- This piece carries a drive wheel of a 2 kg floor robot and brings it the torque of the last gear. 100,000 are needed a year.
- Datum: the inner face of the inner bearing, on the axis; distances run outward.
- Bearings: two 686 (bore 6 mm), at 0 to 5 and 19.2 to 24.2 mm. They must go on without force through the balls.
- Gear, of acetal: its hub fills 5 to 19.2 mm between the inner rings and is about 9.6 mm across at the press; bore 5.89 mm from 9.7 to 15.3 mm and wider beyond, to turn with the axle.
- Wheel: a hexagonal socket 5.06 mm across flats, from 25.9 to 30.7 mm. An M3 x 6 screw holds the wheel through a 1.8 mm wall.
- Load: 11 N at 24.9 mm; torque up to 0.41 N m; 87 rpm.
- Damp floors, dust and hair.

Two fits decide the diameter. At 5.95 mm over the plating, the axle slides into the 6 mm bearings with 0.05 mm of play and still presses into the gear's 5.89 mm bore. A 0.4 mm chamfer leads it in.

A smooth press alone is too weak for the torque. New, it squeezes the acetal at about 10.5 MPa and holds 0.2 x 10.5 MPa x 311 mm³ = 650 N mm; as the acetal relaxes, about half is left, 330 of the 410 N mm needed. So a straight knurl from 10 to 15 mm, 6.05 mm over its 38 sharp crests, bites into the gear's bore. Even at 0.03 mm deep, the crests bear on 38 x 5 x 0.03 = 5.7 mm² of acetal, 3 mm from the axis: 410 / (3 x 5.7) = 24 MPa, where acetal yields at about 60. They are too wide for the bearings and lie between them, so the gear is pressed on first and a bearing then goes on from each end. The grip still needs a test.

The round part runs from 0.2 to 25.9 mm. Beyond it a hexagon 5 mm across flats and 4.8 mm long drives the wheel, so the screw only holds the wheel on. Its corners measure 5.8 mm and pass through the bearings too.

The M3 thread is 6.5 mm deep; the screw uses 4.2 mm of it. The hole leaves 1 mm of wall at the flats. Taken as a 5 mm tube with a 3 mm bore, that section sees 410 / 21.4 = 19 MPa at full torque. Bending is smaller still: the wheel load acts 3.2 mm outside the outer bearing's middle.

C10C steel heads cold to this shape; the knurl is then rolled, and the hole drilled and tapped. Zinc plating keeps off rust.

The part in build123d (millimetres):

```python
"""Axle, along z with its hexagon up; the inner face of the inner bearing is at z = 90.1."""

import math
from build123d import *

DRAFT = 1
AXLE_D = 5.95
AXLE_AF = 5
AXLE_IN = 90.3
AXLE_HEX = 116
AXLE_OUT = 120.8
KNURL, KNURL_D, CRESTS = (100.1, 105.1), 6.05, 38  # under the gear, between the bearings
ADD = Mode.ADD
CUT = Mode.SUBTRACT


def sin(angle):
    return math.sin(math.radians(angle))


def cos(angle):
    return math.cos(math.radians(angle))


def polar(r, angle):
    """A point at that angle from -y, counted toward +x."""
    return r * sin(angle), -r * cos(angle)


def outline(*corners):
    """A polygon; a third number rounds that corner."""
    if sum(a[0] * b[1] - b[0] * a[1] for a, b in zip(corners, corners[1:] + corners[:1])) < 0:
        corners = corners[::-1]
    with BuildSketch() as shape:
        Polygon(*[corner[:2] for corner in corners], align=None)
        for x, y, radius in (corner for corner in corners if len(corner) == 3):
            fillet(shape.vertices().sort_by_distance((x, y, 0))[0], radius)
    return shape.sketch


def discs(*circles):
    """Circles given by centre and radius, merged."""
    with BuildSketch() as shape:
        for centre, radius in circles:
            with Locations(centre):
                Circle(radius)
    return shape.sketch


def rise(shape, root, tip, mode=ADD, draft=DRAFT, plane=Plane.XY):
    """Extrudes an outline from root to tip; it narrows by its draft on the way."""
    way, solids = plane.z_dir * math.copysign(1, tip - root), []
    for face in shape.faces():
        solid = Solid.extrude(plane.offset(root).location * face, way * abs(tip - root))
        flanks = [f for f in solid.faces() if abs(f.normal_at().dot(way)) < 0.1]
        solids.append(solid.draft(flanks, Plane(plane.offset(root).origin, z_dir=way), draft) if draft else solid)
    add(solids, mode=mode)


def posts(places, d, root, tip, mode=ADD, draft=DRAFT):
    """Round bosses or cored holes, d across at the root."""
    rise(patch_of_circles(places, d), root, tip, mode, draft)


def holes(places, d, start, end):
    posts(places, d, start, end, CUT, 0)


def patch_of_circles(places, d):
    return discs(*[(place, d / 2) for place in places])


def spin(profile, mode=ADD, first=0, last=360, places=((0, 0),)):
    """Revolves a profile in radius and height between two angles from -y."""
    out = Vector(*polar(1, first))
    solid = Solid.revolve(Plane((0, 0, 0), out, out.cross(Vector(0, 0, 1))).location * profile.face(), last - first, Axis.Z)
    add([Pos(*place) * solid for place in places], mode=mode)


def hexagon(across_flats):
    with BuildSketch() as shape:
        RegularPolygon(across_flats / 2, 6, major_radius=False)
    return shape.sketch


def knurl():
    """Sharp crests of 90 degrees; the corners between them lie inside the shaft."""
    return outline(*[polar((2.8, KNURL_D / 2)[k % 2], 180 * k / CRESTS) for k in range(2 * CRESTS)])


AXLE_TAP, AXLE_DRILL = 6.5, 8.5

with BuildPart() as axle:
    spin(outline((0, AXLE_IN), (AXLE_D / 2 - 0.4, AXLE_IN), (AXLE_D / 2, AXLE_IN + 0.4), (AXLE_D / 2, AXLE_HEX), (0, AXLE_HEX)))
    rise(knurl(), *KNURL, draft=0)  # bites into the gear's bore
    rise(hexagon(AXLE_AF), AXLE_HEX, AXLE_OUT, draft=0)
    holes([(0, 0)], 3, AXLE_OUT, AXLE_OUT - AXLE_TAP)  # M3
    holes([(0, 0)], 2.5, AXLE_OUT, AXLE_OUT - AXLE_DRILL)

result = axle.part
```
